Under the earthed metal support of a magnetizing head, two copper bus bars need an insulating carrier, 60 times a year. Taking the head's axis as datum, with y to the rear, the bars measure 35 x 12 x 8 mm and lie along x, centred at (-12, ±12.5), each with one M4 clearance hole at x = -10.5 for a screw that reaches 8.3 mm beyond the bar; two 1.7 mm winding wires come down at (19, ±12.5) and are sealed in with resin. The support's underside is 80 x 70 mm, with M4 screws at (±34, ±19) that reach 8 mm below it and a channel open to the front edge that this part must close for casting; a partition stands at y = 29, and each pulse brings 800 V and 12 kA, in opposite directions in the two bars, while tightening the cable lugs tries to turn them.

At 12 kA the bars repel each other with 2×10⁻⁷ × 12,000² / 0.025 × 0.035 = 40 N, and one screw each would not stop them turning. Each therefore lies in a pocket 4 mm deep and 12.2 mm wide, whose walls take both loads. The pocket is 5 mm longer than the bar, so the cutter's 2.5 mm corner radii stay clear of its square ends.

The plate is routed from glass-epoxy laminate, which insulates and holds a thread, and faced to thickness. The 17 mm are the pocket's 4 mm, 10.5 mm for the bar screw's thread and its tap drill's run-out, and 2.5 mm of laminate between this live screw's hole and the earthed support. The support's screws enter blind threads from above, so no earthed metal comes out beside the bars.

The wires pass through 6 mm holes, which leave about 2 mm of resin all round. The plate is 80 x 61 mm: flush with the support at the front, where it closes the channel, and 3 mm short of the partition at the rear.

CAD program (FreeCAD, mm):

```python
"""Terminal plate. It is screwed on from above, so that no earthed metal lies on its live side."""

import FreeCAD as App
import Part
from FreeCAD import Vector

G18 = 9.73  # G1/8 pipe thread, ISO 228
PITCH = {1.6: 0.35, 3: 0.5, 4: 0.7, 5: 0.8, 6: 1, G18: 0.907}
TAP_DRILL = {1.6: 1.25, 3: 2.5, 4: 3.3, 5: 4.2, 6: 5, G18: 8.8}


def corners(x, y, about=(0, 0)):
    return [(about[0] + i * x, about[1] + j * y) for i, j in ((-1, -1), (1, -1), (1, 1), (-1, 1))]


BAR_Y = 12.5
TAIL_X = 19
PULSE_TAILS = [(TAIL_X, s * BAR_Y) for s in (-1, 1)]
FLANGE_L = 80
FLANGE_W = 70
FLANGE_R = 2
TAIL_HOLE = 6
DECK_SCREWS = corners(34, 19)
DECK_W = 61
DECK_T = 17
DECK_THREAD = 9.4
DECK_Y = (DECK_W - FLANGE_W) / 2
BAR_L = 35
BAR_W = 12
BAR_X = -12
POCKET_DEPTH, POCKET_R, POCKET_W = 4, 2.5, BAR_W + 0.2
POCKET_L = BAR_L + 2 * POCKET_R
BAR_SCREW_X = -10.5
BARS, BAR_SCREWS = ([(x, s * BAR_Y) for s in (-1, 1)] for x in (BAR_X, BAR_SCREW_X))


def rounded_box(length, width, height, radius, center):
    """A box on z = 0 with rounded upright edges."""
    x, y = center
    box = Part.makeBox(length, width, height, Vector(x - length / 2, y - width / 2, 0))
    return box.makeFillet(radius, [e for e in box.Edges if e.BoundBox.ZLength > height / 2])


def tapped(d, depth):
    """The room of a blind tapped hole, from z = 0 downward."""
    down = Vector(0, 0, -1)
    thread = Part.makeCylinder(d / 2, depth, Vector(0, 0, 0), down)
    drill = Part.makeCylinder(TAP_DRILL[d] / 2, depth + 1.6 * PITCH[d], Vector(0, 0, 0), down)
    return thread.fuse(drill).removeSplitter()


hole = tapped(4, DECK_THREAD)
hole_up = hole.copy()
hole_up.rotate(Vector(0, 0, 0), Vector(1, 0, 0), 180)

plate = rounded_box(FLANGE_L, DECK_W, DECK_T, FLANGE_R, (0, DECK_Y))
plate = plate.cut([rounded_box(POCKET_L, POCKET_W, POCKET_DEPTH, POCKET_R, p) for p in BARS])
plate = plate.cut([Part.makeCylinder(TAIL_HOLE / 2, DECK_T, Vector(*p, 0)) for p in PULSE_TAILS])
plate = plate.cut([hole.translated(Vector(*p, DECK_T)) for p in DECK_SCREWS])
plate = plate.cut([hole_up.translated(Vector(*p, POCKET_DEPTH)) for p in BAR_SCREWS])

result = plate.removeSplitter()
Part.show(result)
```
